- Holds a depth camera on the chassis plate of an indoor robot, aimed 10° above level.
- Datum: the line where the plane of the camera's back meets the top of the plate.
- The camera is 76 × 20 × 16 mm and weighs 55 g. The middle of its back is 28.3 mm up that leaning plane, with two M3 threads 45 mm apart, level with each other.
- The plate has two M5 threads 30 mm apart, 12 mm in front of the datum line.
- Behind one end of the line, about 6 mm away, the plate has an opening in which another part moves.
- The aim must survive knocks and the removal of the camera.
- Yearly need: 3,000.

With only 55 g to carry, stiffness against knocks and a true angle matter more than strength. A 2 mm steel sheet, laser-cut and bent once, gives both without a die of its own. Zinc plating protects it.

The bend sets the aim: the leg leans back 10° from upright, and the camera's back lies flat on its front face. At 56 mm wide, the leg takes the 45 mm screw pitch with material outside each 3.4 mm hole. It ends level with the camera's top edge.

The foot points forward, under the camera. Turned backward, its 20 mm would reach over the opening. This puts the two M5 screws beneath the camera, so the bracket is screwed down first and the camera follows. In service the camera comes off its leg with two screws from behind, and the foot, with its aim, stays where it is.

CAD program (OpenSCAD, mm):

```openscad
// Camera bracket.

$fn = 96;

CAMERA_AT = [65, -221, 107];
CAMERA_PITCH = 10;  // degrees above level
CAMERA_SET = 8;  // how far its front stands behind CAMERA_AT: the 58 degree field meets the floor 0.3 m ahead
PASS_3 = 3.4;
PASS_5 = 5.5;
BOTTOM_Z = 70;
BOTTOM_T = 5;
FLOOR_Z = BOTTOM_Z + BOTTOM_T;
BRACKET_T = 2;
CAMERA = [76, 20, 16];
CAMERA_SCREWS = 45;
CAMERA_BRACKET = [56, 20, 12];  // width, length of the foot, place of its screws; the foot points forward, clear of the opening behind
CAMERA_FOOT_SCREWS = 30;
SIDES = [-1, 1];
eps = 0.01;

CAMERA_BACK = CAMERA_SET + CAMERA[2];
CAMERA_DROP = (CAMERA_AT[2] - CAMERA_BACK * sin(CAMERA_PITCH) - FLOOR_Z) / cos(CAMERA_PITCH);

width = CAMERA_BRACKET[0];
foot = CAMERA_BRACKET[1];

// Side view directions (y, z): up along the leaning plate, and through it
lean = [sin(CAMERA_PITCH), cos(CAMERA_PITCH)];
through = [cos(CAMERA_PITCH), -sin(CAMERA_PITCH)];
top = lean * (CAMERA_DROP + CAMERA[1] / 2);

// Centre of the bend, which has an inside radius of BRACKET_T
bend = lean * (BRACKET_T * (2 - sin(CAMERA_PITCH)) / cos(CAMERA_PITCH)) - through * BRACKET_T;

function arc(centre, r, from, to, steps = 24) =
    [for (i = [0:steps])
        let (a = from + (to - from) * i / steps)
        centre + r * [cos(a), sin(a)]];

// The folded strip seen from its edge.
module folded() {
    polygon(concat(
        [[-foot, 0]],
        arc(bend, 2 * BRACKET_T, -90, -CAMERA_PITCH),
        [top + through * BRACKET_T, top],
        arc(bend, BRACKET_T, -CAMERA_PITCH, -90),
        [[-foot, BRACKET_T]]
    ));
}

// A screw hole through the sheet.
module drilled(d) {
    translate([0, 0, -eps])
        cylinder(d = d, h = BRACKET_T + 2 * eps);
}

difference() {
    rotate([90, 0, 90])
        linear_extrude(width, center = true)
            folded();

    for (s = SIDES) {
        translate([s * CAMERA_SCREWS / 2, CAMERA_DROP * lean[0], CAMERA_DROP * lean[1]])
            rotate([-90 - CAMERA_PITCH, 0, 0])
                drilled(PASS_3);

        translate([s * CAMERA_FOOT_SCREWS / 2, -CAMERA_BRACKET[2], 0])
            drilled(PASS_5);
    }
}
```
